This is the last bending link of a 6 kg robot arm, and it holds the motor that spins the tool. The datum is the bending axis at the arm's centre plane, with x toward the tool and y along the axis.

At y −36 a driven hub carries the link on one side only, through a 38 mm pilot, six M5 and two 5 mm dowels, all on a 28 mm circle. Round the pilot a collar, 40 mm inside and 47 mm outside, stands on the link's side at y −38 and clamps the inner ring of the hub's bearing. At the other side a tube of 25 mm outside and 21 mm bore is pressed in down to y 33, and the motor's leads leave through it. The motor is 40 mm square and lies on x, from 40 back to −72.

A drive plate closes the front at x 40, with four M4 at y ±30, z ±38 and 4 mm dowels at 16/39 and −16/−39. The forearm leaves y ±41 free and a swing radius of 98 mm behind; only the heads of eight M3 screws, on a 72 mm circle round the hub, stand further in, to y −39.35. The hub transmits 55 N m, with up to 70 N m of tilt. 400 a year.

One side carries everything, so the walls are unequal. I cast a deep box in A356 over a hanging sand core, treat it to T6 and mill it from three sides.

The hub's wall is 14 mm thick, of which the pilot leaves at least 12 mm to give its M5 threads their length; the cable side needs only 6 mm. The room is 56 × 64 mm and lies off centre, with 4 mm beside the motor toward the hub and 12 mm toward the tube, where the leads bend. It ends 6 mm behind the motor.

At 55 N m each hub screw must hold 55 / 0.014 / 6 = 655 N by friction, and the two dowels back them up.

The milled sides are 76 mm apart, which leaves 3 mm to the forearm on each side, and 1.35 mm to the screw heads round the hub. The rear edge is rounded and the walls taper by 1°, so the body swings within about 94 mm of the 98 available. The pilot is only 2 mm deep: it centres the hub, and the dowels clock it.

CAD program (CadQuery, mm):

```python
"""Wrist housing."""

import math
import cadquery as cq

LEAD = 0.5  # lead-in chamfer
STOCK = 2.5  # left on cast faces that are machined
POINT = 140  # drill point
PITCH = {4: 0.7, 5: 0.8}
CORE = {4: 3.3, 5: 4.2}


def circle_of(d, angles):
    return [(d / 2 * math.cos(math.radians(angle)), d / 2 * math.sin(math.radians(angle))) for angle in angles]


def evenly(count, first=0):
    return [first + 360 * k / count for k in range(count)]


def grid(us, vs):
    return [(u, v) for u in us for v in vs]


def inset(bounds, amount):
    u0, u1, v0, v1, radius = bounds
    return u0 + amount, u1 - amount, v0 + amount, v1 - amount, radius - amount


def outline(u0, u1, v0, v1, radius):
    return (
        cq.Sketch()
        .push([((u0 + u1) / 2, (v0 + v1) / 2)])
        .rect(u1 - u0, v1 - v0)
        .reset()
        .vertices()
        .fillet(radius)
    )


def slab(bounds, start, end, draft, edge):
    """An extrusion that narrows by its draft from start to end, where its edge is rounded."""
    narrow = inset(bounds, abs(end - start) * math.tan(math.radians(draft)))
    return (
        cq.Workplane("YZ", origin=(start, 0, 0))
        .placeSketch(outline(*bounds), outline(*narrow).moved(cq.Location(cq.Vector(0, 0, end - start))))
        .loft(ruled=True)
        .faces("<X")
        .edges()
        .fillet(edge)
    )


def spun(face, spots, profile):
    """Bodies of revolution from corners (radius, level), at spots on a face."""
    tool = cq.Workplane("XZ").polyline(profile).close().revolve(360, (0, 0, 0), (0, 1, 0)).val()
    return face.pushPoints(spots).eachpoint(lambda loc: tool.moved(loc), True)


def drilled(face, spots, d, depth, wall=()):
    top = wall or [(d / 2, 0.5)]
    tip = depth + d / 2 / math.tan(math.radians(POINT / 2))
    return spun(face, spots, [(0, 0.5), *top, (d / 2, -depth), (0, -tip)])


def tapped(face, spots, d, depth):
    core = CORE[d]
    return drilled(face, spots, core, depth + 2 * PITCH[d], [(d / 2, 0.5), (d / 2, -depth), (core / 2, -depth)])


def reamed(face, spots, d, depth):
    core = d - 0.2
    return drilled(face, spots, core, depth + 1, [(d / 2, 0.5), (d / 2, -depth), (core / 2, -depth)])


SEAL_BORE = 25
WRIST_REAR = -85
WRIST_FRONT = 40
WRIST_SIDE = 38
WRIST_SEAT = -36
WRIST_BLANK, WRIST_ROOM, WRIST_STEP = (-41, 41, -46, 46, 9), (-24, 32, -32, 32, 6), -50
J5_PILOT, J5_HUB_SCREWS, J5_HUB_DOWELS = 38, circle_of(28, evenly(6)), circle_of(28, (90, 270))
ADAPTER_SCREWS, ADAPTER_DOWELS = grid((-30, 30), (-38, 38)), [(16, 39), (-16, -39)]
J5_TUBE_BORE = 21
J5_TUBE_SEAT = 33

front = cq.Workplane("YZ", origin=(WRIST_FRONT, 0, 0))
gear_side = cq.Workplane("XZ", origin=(0, -WRIST_SIDE, 0))
hub_seat = cq.Workplane("XZ", origin=(0, WRIST_SEAT, 0))
cable_side = cq.Workplane("ZX", origin=(0, WRIST_SIDE, 0))
top = cq.Workplane("XY", origin=(0, 0, 45.3))

casting = (
    slab(WRIST_BLANK, WRIST_FRONT + STOCK, WRIST_STEP, 1, 2)
    .union(slab((0, *WRIST_BLANK[1:]), WRIST_FRONT + STOCK, WRIST_REAR, 1, 6))  # the rear stands higher on the cable side
    .union(slab(inset(WRIST_BLANK, 2.5), WRIST_FRONT + STOCK, WRIST_REAR + 2, 1, 4))
    .cut(slab(WRIST_ROOM, WRIST_FRONT + 5, WRIST_REAR + 7, 0.6, 3))
)

# front
part = (
    casting.cut(front.rect(150, 150).extrude(8))
    .cut(tapped(front, ADAPTER_SCREWS, 4, 11))
    .cut(reamed(front, ADAPTER_DOWELS, 4, 6))
)

# gear side
r, depth = J5_PILOT / 2, WRIST_SIDE + WRIST_SEAT
pilot = [(0, 0.5), (r + LEAD + 0.5, 0.5), (r, -LEAD), (r, -depth), (0, -depth)]
part = (
    part.cut(gear_side.rect(240, 240).extrude(4))
    .cut(spun(gear_side, [(0, 0)], pilot))
    .cut(tapped(hub_seat, J5_HUB_SCREWS, 5, 14.5))
    .cut(reamed(hub_seat, J5_HUB_DOWELS, 5, 8))
)

# cable side
r, depth = SEAL_BORE / 2, WRIST_SIDE - J5_TUBE_SEAT
tube_seat = [
    (0, 0.5), (r + LEAD + 0.5, 0.5), (r, -LEAD), (r, -depth),
    (J5_TUBE_BORE / 2, -depth), (J5_TUBE_BORE / 2, -8), (0, -8),
]
part = part.cut(cable_side.rect(240, 240).extrude(4)).cut(spun(cable_side, [(0, 0)], tube_seat))

# zero mark
part = part.cut(drilled(top, [(0, -27)], 3, 0.6))

result = part
```
